We need the foot that carries a small robot arm on a steel shelf, 200 a year. Heights count from the shelf, angles from +x.

The shelf has four M6 threads on a 110 mm circle at 45°, 135° and so on, and two 6 mm pins on that circle at 90° and 270°.

From above comes the first joint's fixed ring, 77.96 mm outside and 64 mm inside, ending at 37 mm. It has eight radial M4 threads at 43.3 mm, from 22.5°. Two 4 mm dowels stand 5 mm out of its end on a 71 mm circle, at 45° and 180°. The turning housing, 90 mm across, starts at 50 mm. A rubber band 1.5 mm thick covers 38 to 49.7 mm.

A 90 mm plate, 1.5 mm thick, closes the underside with three M2.5 button screws on an 82 mm circle and carries a 62 mm circuit board. An M16x1.5 supply socket faces +x at 24 mm.

Loads are 70 N·m about the axis and 70 N·m tipping.

Nearly everything here is round about one axis, so I turn it from 6061-T6 bar and drill the rest.

The foot is 124 mm across and 10 mm thick, which leaves 5 mm between an M6 cap head and the 90 mm barrel. The neck is 87 mm outside, so the band has its seat, and 78 mm inside for the joint's ring. At 70 N·m its 4.5 mm wall sees 70 000 × 43.5 / 995 000 = 3 MPa before the screw holes are counted. It ends at 49.5 mm, 0.5 mm short of the turning housing.

The ring lands on a ledge 8 mm thick, deep enough for dowel holes of 5.5 mm that don't break through. The neck's countersinks lie at 43.2 mm, 0.1 mm below the threads, so the screws pull ring and ledge together.

Below, a recess of 92 × 4 mm takes the plate and keeps its screw heads off the shelf. A flat spot 2 mm deep seats the supply socket and leaves 6 mm of wall for its thread.

CAD program (build123d, mm):

```python
"""Base."""

import math
from dataclasses import dataclass
from build123d import *

SHOULDER_HEIGHT = 150  # from the shelf to the second joint's axis
LEAD_IN = 0.4  # chamfer on turned edges and bore mouths
PITCH = {2: 0.4, 2.5: 0.45, 3: 0.5, 4: 0.7, 6: 1, 8: 1, 16: 1.5}  # M8 and M16 are fine threads
CLEARANCE = {2: 2.4, 2.5: 2.9, 3: 3.4, 4: 4.5, 6: 6.6}
FLAT_HEAD = 2.24  # ISO 10642, in diameters
SUNK = 0.2  # flat heads lie this far under their band
DOWEL_PLAY = 0.02
BAND_THICK = 1.5
NECK_GAP = 0.5  # between a neck and the mouth that it turns on
NECK_DOWELS = (45, 270)
SCREWS = 8  # in an output flange's web, and round its rim
BEARING_WIDE = 5
SEAL_BOSS = 2.5
SLEEVE_FLANGE = 4
SLEEVE_WALL = 6
REAR_PLATE = 6
BEARING_SHOULDER = 1.5
READER_GAP = 1.4  # board to ring, 0.5 clear of the reader
RING_HUB_LIP = 1
STACK_PILLAR = 10
BOARD_THICK = 1.6
BRACKET_THICK = 2.5


@dataclass(frozen=True)
class Size:
    """One size of joint."""
    name: str
    d: float
    band: float
    spigot: float  # output flange in the next link's neck
    rim_bore: float
    web: float
    gear_d: float
    gear_back: float
    output_d: float
    cup_d: float
    boss_bore: float  # of the flexspline's bolt boss, H7
    case_circle: float
    case_holes: int
    case_screw: tuple
    holding_screw: tuple
    output_circle: float
    neck_screw: tuple
    neck_screw_at: float
    neck_dowel: tuple
    waist: float
    stator_d: float
    stator_long: float
    rotor_d: float
    lead_radius: float
    brake_long: float
    ratio: int  # motor turns to one turn of the joint
    rated: float  # N m: motor x ratio x 0.7, within the gear's lasting torque
    peak: float  # N m: the gear's repeated peak

    neck = property(lambda s: s.d - 2 * BAND_THICK)
    rim_top = property(lambda s: s.band + 1)
    seal_d = property(lambda s: s.gear_d + 2)
    seat = property(lambda s: s.gear_back - SLEEVE_FLANGE)
    sleeve_d = property(lambda s: s.stator_d + 2 * SLEEVE_WALL)
    ledge_bore = property(lambda s: s.case_circle - 2 * s.case_screw[0])
    sleeve_front = property(lambda s: s.gear_back + SEAL_BOSS)
    front_bearing = property(lambda s: s.gear_back - 2.5 - BEARING_WIDE)
    stator_front = property(lambda s: s.front_bearing - 1)
    stator_back = property(lambda s: s.stator_front - s.stator_long)
    rotor_front = property(lambda s: s.stator_front - 2)
    sleeve_back = property(lambda s: s.stator_back - 3.5)
    plate_back = property(lambda s: s.sleeve_back - REAR_PLATE)
    rear_bearing = property(lambda s: s.plate_back + BEARING_SHOULDER)
    pillar = property(lambda s: s.brake_long + 8)
    encoder = property(lambda s: s.plate_back - s.pillar)
    motor_ring = property(lambda s: s.encoder + READER_GAP)
    output_ring = property(lambda s: s.encoder - BOARD_THICK - READER_GAP)
    shaft_tail = property(lambda s: s.motor_ring + RING_HUB_LIP)
    board = property(lambda s: s.encoder - BOARD_THICK - STACK_PILLAR)
    bracket = property(lambda s: s.board - BOARD_THICK - STACK_PILLAR - BRACKET_THICK)


LARGE = Size("Large", d=90, band=12, spigot=78, rim_bore=64, web=5, gear_d=80, gear_back=-32, output_d=60, cup_d=44, boss_bore=60,
             case_circle=74, case_holes=12, case_screw=(3, 30), holding_screw=(3, 22), output_circle=54,
             neck_screw=(4, 10), neck_screw_at=6.8, neck_dowel=(4, 10), waist=17,
             stator_d=50, stator_long=22, rotor_d=31, lead_radius=22, brake_long=17, ratio=121, rated=50, peak=70)


@dataclass(frozen=True)
class Lid:
    """The slanting cut that parts a cover from its housing. Heights count from the barrel's closed end."""
    height: float  # of the cut, on the axis
    slant: float
    tongue: float  # from the axis to the cover's thin end
    heel_screw: tuple  # x, height of its seat
    side_screws: tuple  # x, y, height of their seats


@dataclass(frozen=True)
class Link:
    """A casting: a barrel along -z from its mouth, and a branch along +x, round (a mitred elbow) or boxy (a long link's back)."""
    size: Size
    length: float
    reach: float
    corner: float
    lid: Lid = None
    wide: float = 0
    thick: float = 0
    blend: float = 0
    taper: float = 0
    splice: float = 0
    socket: bool = False

    depth = property(lambda k: k.length - k.size.d / 2)
    end_thick = property(lambda k: round(k.thick - k.reach * math.tan(math.radians(k.taper))))


SHOULDER_LID = Lid(height=33, slant=27, tongue=56, heel_screw=(-31, 54), side_screws=(43, 16, 17))
SHOULDER = Link(LARGE, length=145, reach=63, corner=14, lid=SHOULDER_LID)
BASE_TOP = SHOULDER_HEIGHT - SHOULDER.depth
FOOT_D, FOOT_THICK, FOOT_CIRCLE, FOOT_DOWEL = 124, 10, 110, 6
BASE_BORE = 74
BASE_RECESS_D = 92
BASE_RECESS = 4
BASE_COVER_CIRCLE = 82
BASE_LEDGE = 8
INLET_HEIGHT, INLET_FACE, INLET_SPOT, INLET_THREAD, INLET_LONG = 24, 43, 22, 16, 10


def sin(angle):
    return math.sin(math.radians(angle))


def cos(angle):
    return math.cos(math.radians(angle))


def polar(radius, angle, z=0):
    return radius * cos(angle), radius * sin(angle), z


FLIP = Rot(180, 0, 0)


def on_circle(d, z, count, start=0, flip=False):
    """Places on a bolt circle, looking along +z, or along -z if flipped."""
    return [Pos(*polar(d / 2, start + k * 360 / count, z)) * Rot(180 * flip, 0, 0) for k in range(count)]


def around(d, z, count, start=0):
    """Places round a cylinder, looking outward."""
    return [Rot(0, 0, start + k * 360 / count) * Pos(d / 2, 0, z) * Rot(0, 90, 0) for k in range(count)]


@dataclass
class Holes:
    """Like holes. Each place is a mouth, with its z out of the metal; depth is that of the full diameter or thread."""
    note: str
    places: list
    d: float
    depth: float
    tapped: bool = False
    reamed: bool = False
    flat: bool = False
    sink: float = 0
    run_out: float = 0.8  # drilled beyond a reamer

    drill = property(lambda h: h.d - PITCH[h.d] if h.tapped else h.d - 0.2 * h.reamed)
    drill_depth = property(lambda h: h.depth + (2 * PITCH[h.d] if h.tapped else h.run_out * h.reamed))
    point = property(lambda h: 0 if h.flat else 0.3 * h.drill)


def cut_holes(*patterns):
    """Takes the patterns out of the part that is being built."""
    for h in patterns:
        r, core = h.d / 2, h.drill / 2
        mouth = [(h.sink / 2 + 0.1, 0.1), (r, r - h.sink / 2)] if h.sink else [(r, 0.1)]
        pilot = [(core, -h.depth), (core, -h.drill_depth)] if core < r else []
        tool = revolve(half_section([(0, 0.1), *mouth, (r, -h.depth), *pilot, (0, -h.drill_depth - h.point)]), Axis.Z, mode=Mode.PRIVATE)
        with Locations(*h.places):
            add(tool, mode=Mode.SUBTRACT)


def dowel_holes(note, places, d, long):
    """Take half of a dowel."""
    return Holes(note, places, d + DOWEL_PLAY, long / 2 + 0.5, reamed=True, run_out=0.1)


def half_section(points):
    """A sketch to revolve about z, from (radius, z) corners."""
    with BuildSketch(Plane.XZ) as sketch:
        with BuildLine():
            Polyline(*points, close=True)
        make_face()
    return sketch.sketch


def stepped(outside, inside, chamfer=LEAD_IN):
    """Corners of a turned piece, its outer edges chamfered. Both lists run z, diameter, z, diameter ... z with z rising."""
    flank = lambda steps: [(steps[k] / 2, steps[k + side]) for k in range(1, len(steps), 2) for side in (-1, 1)]
    sharp, corners = [Vector(p) for p in flank(outside) + flank(inside)[::-1]], []
    for before, here, after in zip(sharp[-1:] + sharp[:-1], sharp, sharp[1:] + sharp[:1]):
        back, on = before - here, after - here
        if here.X > 0 and on.cross(back).Z > 0:
            corners += [here + way.normalized() * min(chamfer, 0.6 * back.length, 0.6 * on.length) for way in (back, on)]
        else:
            corners.append(here)
    return [(round(p.X, 3), round(p.Y, 3)) for p in corners]


def neck_places(size, d, draw=0):
    return around(d, size.neck_screw_at - draw, SCREWS, 180 / SCREWS)


def neck_dowel_places(size, z):
    return [Pos(*polar((size.spigot + size.rim_bore) / 4, angle, z)) for angle in NECK_DOWELS]


def neck_holes(size, mouth=Location()):
    """What a neck needs to sit on an output flange."""
    m = size.neck_screw[0]
    return [Holes("neck screws", [mouth * p for p in neck_places(size, size.neck)], CLEARANCE[m], 6, sink=FLAT_HEAD * m + 2 * SUNK),
            dowel_holes("neck dowels", [mouth * p * FLIP for p in neck_dowel_places(size, size.rim_top)], *size.neck_dowel)]


BASE_PORT = Plane((0, 0, BASE_TOP), x_dir=(0, 1, 0), z_dir=(0, 0, -1)).location
INLET = around(2 * INLET_FACE, INLET_HEIGHT, 1)[0]


def base_profile():
    top, shoulder = BASE_TOP - NECK_GAP, BASE_TOP - LARGE.rim_top
    return stepped([0, FOOT_D, FOOT_THICK, LARGE.d, BASE_TOP - LARGE.band, LARGE.neck, top],
                   [0, BASE_RECESS_D, BASE_RECESS, BASE_BORE, shoulder - BASE_LEDGE, LARGE.rim_bore, shoulder, LARGE.spigot, top])


def base_cover_places(z):
    return on_circle(BASE_COVER_CIRCLE, z, 3, 60, flip=True)


def base_holes():
    return [Holes("bench bolts", on_circle(FOOT_CIRCLE, 0, 4, 45, flip=True), CLEARANCE[6], FOOT_THICK + 0.5),
            Holes("bench dowels", on_circle(FOOT_CIRCLE, 0, 2, 90, flip=True), FOOT_DOWEL, FOOT_THICK + 0.5, reamed=True),
            Holes("cover screws", base_cover_places(BASE_RECESS), 2.5, 6, tapped=True),
            Holes("socket seat", [INLET * Pos(0, 0, 2)], INLET_SPOT, 2, flat=True),
            Holes("socket", [INLET], INLET_THREAD, INLET_LONG + 0.5, tapped=True),
            *neck_holes(LARGE, BASE_PORT)]


with BuildPart() as part:
    revolve(half_section(base_profile()), Axis.Z)
    cut_holes(*base_holes())

result = part.part
```
